This shaft carries drive from a field robot's gearbox to one axle, between two slotted cups that face each other.

- The cup mouths are 47.5 mm apart. Each cup is 13 mm outside, with a socket 8 mm across and 11 mm deep.
- A slot 3.06 mm wide runs right across each cup, 8 mm deep from the mouth.
- A foam plug stands 2.5 mm proud of each socket's floor and should keep the shaft centred endways.
- Torque reaches 1.6 N m either way, at up to 1,260 rpm.
- One cup can shift sideways, which tilts the shaft 2.3° in both sockets. It also needs 1.5 mm of end movement each way.
- The joints are greased but open to dust.
- Yearly need: two.

The shaft has to drive, tilt and slide at once, so it lies loose in the sockets and drives through cross pins. I turn it from 42CrMo4, 65.5 mm long. Each end is reamed 2.98 mm across for a pressed 3 mm dowel, and the two holes are 57.5 mm apart. That puts each pin 5 mm inside its cup.

Only a land 7.92 mm across and 1.6 mm long guides each head. At 2.3° it leaves 4 − 3.96 cos 2.3° − 0.8 sin 2.3° = 0.01 mm a side, so a longer land would bind. Beyond the land the head tapers to its end.

A 6 mm neck passes the cup's mouth with 1 mm of room all round, and the shaft between is 8 mm. The neck is the thinnest section under torque: 16 × 1,600/(π × 6³) = 38 MPa. The ends press each foam plug by 0.5 mm.

The model, in build123d:

```python
"""Propeller shaft."""

from build123d import *

WHEELBASE = 330
AXLE_Y = WHEELBASE / 2
PINION_SPAN = (30, 56)
PIN_D = 3
PIN_PRESS = 0.02
PIN_SEAT = PIN_D - PIN_PRESS
CUP_Y = 17.5
AXLE_CUP_Y = PINION_SPAN[1]
CUP_PIN_Z = 17
PROP_D = 8
PROP_HEAD = 4
PROP_SPAN = AXLE_Y - AXLE_CUP_Y - CUP_Y - 2 * CUP_PIN_Z
Y = Vector(0, 1, 0)
Z = Vector(0, 0, 1)
UP = (Align.CENTER, Align.CENTER, Align.MIN)


def at(point, z=Z, x=None):
    """A place whose z axis points along z."""
    return Location(Plane(origin=point, z_dir=z) if x is None else Plane(origin=point, x_dir=x, z_dir=z))


def rod(start, along, d, length, mode=Mode.ADD):
    with Locations(at(start, along)):
        Cylinder(d / 2, length, align=UP, mode=mode)


def bore(start, along, d, depth):
    rod(start, along, d, depth, Mode.SUBTRACT)


def turned(line, mode=Mode.ADD):
    """Revolves a (radius, z) line about z. A third number makes the piece up to that point an arc of that radius."""
    line = [(0, line[0][1]), *line, (0, line[-1][1])]
    with BuildSketch(Plane.XZ) as section:
        with BuildLine():
            for a, b in zip(line, line[1:] + line[:1]):
                if len(b) > 2:
                    RadiusArc(a[:2], b[:2], -b[2])
                elif a[:2] != b:
                    Line(a[:2], b)
        make_face()
    revolve(section.sketch, Axis.Z, mode=mode)


PROP_LAND = 0.8  # each way from the pin: so short that the shaft can tilt in its cups
PROP_END = [(2.8, PROP_HEAD), (PROP_D / 2 - 0.04, PROP_LAND), (PROP_D / 2 - 0.04, -PROP_LAND), (3, -4), (3, -10), (PROP_D / 2, -12)]  # head and neck
PROP_SHAFT = [(r, -PROP_SPAN / 2 - z) for r, z in PROP_END] + [(r, PROP_SPAN / 2 + z) for r, z in reversed(PROP_END)]

with BuildPart() as shaft:
    turned(PROP_SHAFT)
    for s in (1, -1):
        bore((0, -PROP_D, s * PROP_SPAN / 2), Y, PIN_SEAT, 2 * PROP_D)

result = shaft.part
```
